Between the dust bin and the blower of a floor robot, air has to turn from level to straight down, and this hood forms that passage. From the fan's axis and the floor in mm, it sits on a flat plate at 48 with a 28 mm eye on the axis, a groove 0.4 deep in the shape of the hood's weld ridge, and a locating ridge that starts 2.1 outside the passage, and it opens forward toward the bin's 44 × 13 outlet, which spans 48 to 61 in height. Its mouth lies 46.7 ahead at the plate and leans back 6° going up, with a land 5 wide above and beside the opening for a foam seal, all below 67.5. The joint to the plate must stay airtight for life at 1,000 Pa of suction, fingers must not reach the impeller when the bin is out, and the output is 60,000 a year.

Suction on the roof is only 1,000 Pa × 44 × 64 mm = 2.8 N, so tightness and shape decide, not strength. ABS moulds well and welds by ultrasound to a plate of the same plastic, which makes a joint that needs no seal. A ridge 0.4 mm high under the wall is to melt first and form the weld. Its root is 0.8 mm wide and its flanks lean 44°, so they all but meet, in an edge 0.03 mm wide; a 1 mm root with flanks at 35° would leave a flat of 0.44 mm, too blunt to melt first. The weld still can't be relied on while the plate has its groove, 0.4 mm deep, in which the ridge sinks unpressed. I ask the plate's designer to leave the groove out before the moulds are made, so that the edge meets a flat face.

The passage keeps the outlet's 44 × 13 mm as far as the eye and ends 3 mm behind it in rounded corners. Walls are 1.9 mm thick, which leaves 0.2 mm to the locating ridge; the roof is 1.8 mm.

Round the mouth, a flange leaning 6° gives the foam its land up to 66 mm. Six upright bars, 1.4 mm thick and 4.9 mm apart, keep fingers out. They take 6 × 1.4 of the 44 mm width, a loss of area I accept for safety. The core forms duct, mouth and bars together, and the gate stands at the flange's foot, clear of the locating edge.

The part in build123d (millimetres):

```python
"""Fan hood."""

from math import radians, tan
from build123d import *

DRAFT = 0.6
FAN_Y = 108
BIN_SLOPE = 6
OUTLET = (-22, 22, 48, 61)
EYE_D = 28
MOUTH_Y = 61.3 - FAN_Y
GRILLE_BARS = 6
MOUTH_RIM = 5


def mouth_face(z):
    """The blower's mouth slopes as the bin does."""
    return MOUTH_Y + (z - OUTLET[2]) * tan(radians(BIN_SLOPE))


def outline(*corners):
    """A closed sketch through corners (x, y), or (x, y, radius) where they are rounded."""
    with BuildSketch() as sketch:
        Polygon(*(c[:2] for c in corners), align=None)
        for x, y, r in (c for c in corners if len(c) == 3 and c[2] > 0):
            fillet(sketch.vertices().sort_by_distance((x, y, 0))[0], r)
    return sketch.sketch


def oblong(x0, x1, y0, y1, r=0, by=0):
    """A rectangle with corner radius r, grown all round by so much."""
    (x0, x1), (y0, y1), r = sorted((x0, x1)), sorted((y0, y1)), r and r + by
    return outline((x0 - by, y0 - by, r), (x1 + by, y0 - by, r), (x1 + by, y1 + by, r), (x0 - by, y1 + by, r))


def centred(at, size, r=0, by=0):
    return oblong(at[0] - size[0] / 2, at[0] + size[0] / 2, at[1] - size[1] / 2, at[1] + size[1] / 2, r, by)


def prism(sketch, start, end, taper=DRAFT, plane=Plane.XY):
    """The sketch extruded from one level of the plane to another; its walls lean in by the taper on the way."""
    way = 1 if end > start else -1
    with BuildPart() as body:
        extrude(Pos(0, 0, start) * sketch, abs(end - start), dir=(0, 0, way))
        if taper:
            draft(body.faces().filter_by(Plane.XY, reverse=True), Plane.XY.offset(start), way * taper)
    return plane.location * body.part


def pad(sketches, start, end, taper=DRAFT, plane=Plane.XY, mode=Mode.ADD):
    """Extruded bosses, ribs or walls on the piece that is being built."""
    add([prism(s, start, end, taper, plane) for s in (sketches if isinstance(sketches, list) else [sketches])], mode=mode)


def pocket(sketches, start, end, taper=DRAFT, plane=Plane.XY):
    pad(sketches, start, end, taper, plane, Mode.SUBTRACT)


SIDE_VIEW = Plane.YZ  # sketches in y and z; its levels run along x


def hood_outline(by, front):
    x = OUTLET[1] + by
    return outline((-x, front), (x, front), (x, EYE_D / 2 + 3 + by, 17 + by), (-x, EYE_D / 2 + 3 + by, 17 + by))


def mouth_rim(low, high, back):
    """A sloping land of the gasket, between two heights."""
    x = OUTLET[1] + MOUTH_RIM
    return prism(outline((mouth_face(low), low), (back, low), (back, high), (mouth_face(high), high)), -x, x, 0, SIDE_VIEW)


def weld_rib():
    """The energy director under the hood's wall, which melts into the plate."""
    # At 45 degrees the flanks would meet, and the tip's face would vanish
    return prism(hood_outline(1.35, MOUTH_Y + 1) - hood_outline(0.55, MOUTH_Y), OUTLET[2], OUTLET[2] - 0.4, 44)


(_, x, low, high), top = OUTLET, OUTLET[3] + MOUTH_RIM
with BuildPart() as hood:
    pad(hood_outline(1.9, mouth_face(top)), low, high + 1.8)
    add(mouth_rim(low, top, MOUTH_Y + 5) & prism(oblong(-x - MOUTH_RIM, x + MOUTH_RIM, MOUTH_Y - 1, mouth_face(top) + 1.7), low, top))
    pocket(hood_outline(0, MOUTH_Y - 2), low, high)
    add(weld_rib())
    # A grille keeps fingers and large things from the impeller while the bin is out
    pitch = 2 * x / (GRILLE_BARS + 1)
    pad([centred((pitch * k - x, MOUTH_Y + 4.5), (1.4, 5), 0.5) for k in range(1, GRILLE_BARS + 1)], high, low + 0.2)

result = hood.part
```
